Five identical joints in each marine sensor need a seal, so 1,500 a year.

Each joint has a groove 2.6 mm wide and 1.4 mm deep in one plate, closed by a flat anodised face. The groove's centreline is a closed loop, 54 mm between opposite sides. At each corner it curves inward round a screw, as an arc of 4.5 mm radius about a point 24 mm from both centre lines, with 4 mm blends to the sides.

The joint closes metal to metal. It must keep out hose jets (IP66) and salt water, with some oil about, in air up to 70 °C. The fitter turns the plates over during assembly, and the seal must stay in its groove without glue.

The inward corners rule out a plain O-ring, which would pull straight across them. I mould the loop to the groove's shape, in NBR, which stands oil and salt water. A simple two-plate compression mould suits the volume.

The cord is 1.8 mm round. With the joint closed it is squeezed by 0.4 mm, or 22%. It fills about 70% of the groove, so the rubber has somewhere to go and the plates still meet.

Eight pips hold it in place, two on each side, 20 mm apart. They are 3 mm across in a 2.6 mm groove, so they wedge. At 0.8 mm high, centred on the cord, they never touch the sealing faces.

The mould parts at the cord's middle, which puts the flash at the sides and not on the sealing bands.

The model, in CadQuery:

```python
"""Gasket."""

import math
import cadquery as cq

BODY_W = 58
WALL, BOSS_R, BOSS_BLEND, TIE_SQUARE = 3, 5.5, 3, 48
SPIGOT_PLAY = 0.3
CORD = 1.8
GROOVE_W = 2.6
PIP_D, PIP_T, PIP_SPACING = 3, 0.8, 20  # two pips a side wedge the gasket in its groove
TIE_HOLES = [(u * TIE_SQUARE / 2, v * TIE_SQUARE / 2) for u, v in ((1, 1), (-1, 1), (-1, -1), (1, -1))]


def chamber(grow=0.0):
    """The outline of the housing's hollow, which passes inside the bosses of the four screws, moved outward by grow. The groove's centreline runs parallel to it, 1 mm further out."""
    boss, inset = cq.Vector(*TIE_HOLES[0]), BODY_W / 2 - WALL - BOSS_BLEND
    blend = cq.Vector(boss.x - math.sqrt((BOSS_R + BOSS_BLEND) ** 2 - (boss.y - inset) ** 2), inset)
    radius = BOSS_BLEND + grow
    wall, touch = blend + cq.Vector(0, radius), blend + (boss - blend).normalized() * radius
    corner = [(wall.y, wall.x), (touch.y, touch.x), (touch.x, touch.y), (wall.x, wall.y)]
    hollow = cq.Workplane("XY").moveTo(wall.y, -wall.x)
    for _ in range(4):
        b, c, d, e = corner
        hollow = (
            hollow.lineTo(*b)
            .tangentArcPoint(c, relative=False)
            .tangentArcPoint(d, relative=False)
            .tangentArcPoint(e, relative=False)
        )
        corner = [(-y, x) for x, y in corner]
    return hollow.close()


grow = GROOVE_W / 2 - SPIGOT_PLAY
path = chamber(grow)
start = cq.Plane(origin=path.val().startPoint(), xDir=(0, 0, 1), normal=path.val().tangentAt(0))
gasket = cq.Workplane(start).circle(CORD / 2).sweep(path)

side = BODY_W / 2 - WALL + grow
for dx, dy in ((2 * side, PIP_SPACING), (PIP_SPACING, 2 * side)):
    pips = cq.Workplane("XY").rarray(dx, dy, 2, 2).circle(PIP_D / 2).extrude(PIP_T / 2, both=True)
    gasket = gasket.union(pips)

result = gasket
```
